The arm of a benchtop sampler stands out over open tubes and has a lead screw inside. Distances run forward from the carriage's front face; x and z are from the arm's axis.

- Behind that face: a clamping socket of 24.4, 15.5 deep. A motor closes its rear with a pilot of 22 x 2, to be centred by the arm. A 4 mm dowel enters from the right, 7.75 behind the face.
- Inside: a carriage that needs a bore of 20.5. Its fin, 9 wide and 38 long, stands up into the top, to 11 from the axis, and travels 274. Its rear stop is at 7.5.
- Front end at 334.5: a cap with a 20.92 spigot, 9 long, and an M3 screw from below, 4.5 from the end.
- Each side: a plastic rail with a 60° dovetail foot, 7.6 wide, seated 11.2 from the axis, slid in from the front.
- The block that rides outside has a 26 mm bore.

A hand may press the tip with 60 N. Acid fumes; 800 a year.

Between a 20.5 bore and a 26 mm block there is room for a standard 25.4 tube with a 2.4 wall. Aluminium 6061-T6 keeps it light. The hand gives 60 x 0.332 = 20 N m at the slot's rear end, about 35 MPa, well within the alloy.

Both ends are turned. The spigot is 24.38 and 15.2 long, so its shoulder seats before it reaches the motor, and a 22.15 recess in its end centres the pilot. The front is bored 21 for the cap.

The slot is milled in the top, 9.5 wide and 313 long: the fin, its travel and 1 mm. Its rear end is the stop. Facing up, it keeps wear dust off the tubes.

The dovetails are 7.7 wide at the seat, with 0.05 a side for glue. They leave only 0.9 of wall, and 0.7 at the cap's bore, the price of a slim arm. Powder coat keeps the fumes off the outside, with the seats and the bore masked: the 20.6 bore leaves the carriage 0.05 a side, and the coat is 0.06 or more. But the slot lets fumes into the bare bore, so the tube must be anodised all over, 0.01 thick, before it is coated.

The model, in build123d:

```python
"""Arm tube. y runs to the rear from 6.5 in front of the carriage's front face, so that face is at y = 6.5 and the arm's front end at y = -328."""

from build123d import *

SHEET = 2.5
FACE_Y = 4
CARRIAGE_Y = FACE_Y + SHEET
MOTOR_Y = 22
SOCKET_D, SOCKET_MIDDLE = 24.4, (CARRIAGE_Y + MOTOR_Y) / 2
PIN_D = 4
NEMA17 = dict(side=42.3, length=40, pitch=31, hole=3, pilot=22, boss=2, shaft=5, reach=24, front=8, rear=9, corner=4.5)  # NEMA 17
ARM_D, ARM_WALL, ARM_END = 25.4, 2.4, -328
SPIGOT_D, SPIGOT_Y, CAP_SEAT = SOCKET_D - 0.02, MOTOR_Y - 0.3, 21  # the tube's turned ends; its shoulder stops at the carriage's face
PILOT_SEAT, PILOT_DEPTH, PIN_HOLE = NEMA17["pilot"] + 0.15, 2.2, PIN_D + 0.02  # the tube's end centres the Y motor, NEMA 17
ARM_SLOT_W, ARM_SLOT_REAR, ARM_SLOT_FRONT, ARM_SLOT_R = 9.5, -1, -314, 2
RAIL_SEAT = 11.2
DOVETAIL_W = 7.7
DOVETAIL_ANGLE = 60
DOVETAIL_R = 3
DOVETAIL_END = FACE_Y - 0.5
CAP_SPIGOT = 9
CAP_SCREW_Y = -323.5
CLEAR = {3: 3.4, 4: 4.5, 5: 5.5}
X, Y, Z = Vector(1, 0, 0), Vector(0, 1, 0), Vector(0, 0, 1)
UP = (Align.CENTER, Align.CENTER, Align.MIN)


def facing(at, way, x_way=None):
    """The place at a point whose z runs along way."""
    return Location(Plane(Vector(at), x_dir=x_way, z_dir=way))


def rectangle(u0, u1, v0, v1, radius=0, mode=Mode.ADD):
    with Locations(((u0 + u1) / 2, (v0 + v1) / 2)):
        RectangleRounded(u1 - u0, v1 - v0, radius, mode=mode) if radius else Rectangle(u1 - u0, v1 - v0, mode=mode)


def rod(at, way, d, length, mode=Mode.ADD):
    with Locations(facing(at, way)):
        Cylinder(d / 2, length, align=UP, mode=mode)


def drill(points, way, d, depth):
    for at in points:
        rod(at, way, d, depth, Mode.SUBTRACT)


ARM_BORE = ARM_D - 2 * ARM_WALL
ARM_HOLES = [([(0, CAP_SCREW_Y, -ARM_D / 2)], Z, CLEAR[3], ARM_WALL + 1)]

with BuildPart() as tube:
    rod((0, CARRIAGE_Y, 0), -Y, ARM_D, CARRIAGE_Y - ARM_END)
    rod((0, CARRIAGE_Y, 0), Y, SPIGOT_D, SPIGOT_Y - CARRIAGE_Y)
    drill([(0, SPIGOT_Y, 0)], -Y, ARM_BORE, SPIGOT_Y - ARM_END)
    drill([(0, SPIGOT_Y, 0)], -Y, PILOT_SEAT, PILOT_DEPTH)
    chamfer(tube.edges().group_by(Axis.Y)[-1], 0.3)
    drill([(0, ARM_END, 0)], Y, CAP_SEAT, CAP_SPIGOT + 0.5)
    with BuildSketch():
        rectangle(-ARM_SLOT_W / 2, ARM_SLOT_W / 2, ARM_SLOT_FRONT, ARM_SLOT_REAR, ARM_SLOT_R)
    extrude(amount=ARM_D, mode=Mode.SUBTRACT)
    for way in (-1, 1):  # the rails' dovetails
        with BuildSketch(Plane((way * RAIL_SEAT, 0, 0), x_dir=Y, z_dir=X * way)):
            rectangle(ARM_END - DOVETAIL_W, DOVETAIL_END, -DOVETAIL_W / 2, DOVETAIL_W / 2, DOVETAIL_R)
        extrude(amount=ARM_WALL, taper=90 - DOVETAIL_ANGLE, mode=Mode.SUBTRACT)
    drill([(0, SOCKET_MIDDLE, 0)], X, PIN_HOLE, ARM_D / 2)
    drill(*ARM_HOLES[0])

result = tube.part
```
